- Left front upright of a robot cart. It carries one end of the push handle and of the bar that holds the operator panel.
- Datum: centre of its foot, on the cart's floor plate. The deck's notch for it is 60 x 60, from 606 to 618 up.
- A 60 x 60 top bar, its end cut at 45 degrees, meets it with the upper face at 1648.
- Behind it: 40 mm side rails, tops at 301 and 606, 8.5 outward of centre. Toward the other post: 50 mm front rails, tops at the same heights.
- A 14 mm diagonal brace meets the rear face at 828.
- Front face: M6 handle screws at 816 and 840, 8 outward; M4 panel screws at 19 and 269, on centre. The M6 screws reach 10 mm in.
- Load: someone hauls on the top bar with 500 N, all on this post.
- Indoors, often knocked; 100 a year.

The notch and the top bar set the outside at 60 x 60, so what remains is wall, material and joints. I take S235 square tube with a 3 mm wall, which welds straight to the rails and the floor plate.

The brace holds the post at 828, so a pull on the top bar acts on 820 mm. That gives 500 x 820 / 11,900 mm³ = 34 MPa in the plain tube and about 38 at the handle's upper hole, and the top moves about 1.5 mm.

The tube is sawn square at the foot and at 45 degrees at the head. Its outer side is 1648 long and its inner side 1588, so it closes the corner with the top bar and leaves no open end.

Three millimetres is too thin for a thread that will be used often. The front wall has two 10 mm and two 8 mm holes for weld-in threaded bushes, M6 for the handle and M4 for the panel.

The part in OpenSCAD (millimetres):

```openscad
/* Post left. */

$fn = 96;

WELD_BUSH_M4 = 8; // across; a tube's wall is too thin for a thread
WELD_BUSH_M6 = 10;

UNDERSIDE = 90;
UPRIGHT = 1750;
POST = [60, 60, 3];
PAN = 12;
FRAME_FOOT = UNDERSIDE + PAN;
FRONT_PANEL = [596, 312];
HANDLE_HEIGHT = 930;
POST_LENGTH = UPRIGHT - FRAME_FOOT;

half = POST[0] / 2;
eps = 0.1;

module oblong(u, v, corner) {
    offset(r = corner)
        square([u - 2 * corner, v - 2 * corner], center = true);
}

module box_section(u, v, wall) {
    difference() {
        oblong(u, v, 1.5 * wall);
        oblong(u - 2 * wall, v - 2 * wall, wall / 2);
    }
}

// Mitre at the top, highest at the outer face
module mitre() {
    rotate([90, 0, 0])
        linear_extrude(height = 2 * POST[1], center = true)
            polygon([
                [-half - 2 * eps, POST_LENGTH + 2 * eps],
                [POST[0], POST_LENGTH - 3 * half],
                [POST[0], POST_LENGTH + 2 * eps]
            ]);
}

// Hole for a weld bush, through the front wall only
module bush_hole(x, z, d) {
    translate([x, -POST[1] / 2 - eps, z])
        rotate([-90, 0, 0])
            cylinder(d = d, h = POST[2] + 1 + eps);
}

module post_holes() {
    // Handle screws
    for (dz = [-12, 12])
        bush_hole(-8, HANDLE_HEIGHT - FRAME_FOOT + dz, WELD_BUSH_M6);

    // Front panel screws
    for (dz = [-125, 125])
        bush_hole(0, UNDERSIDE + FRONT_PANEL[1] / 2 - FRAME_FOOT + dz, WELD_BUSH_M4);
}

difference() {
    linear_extrude(height = POST_LENGTH + eps)
        box_section(POST[0], POST[1], POST[2]);
    mitre();
    post_holes();
}
```
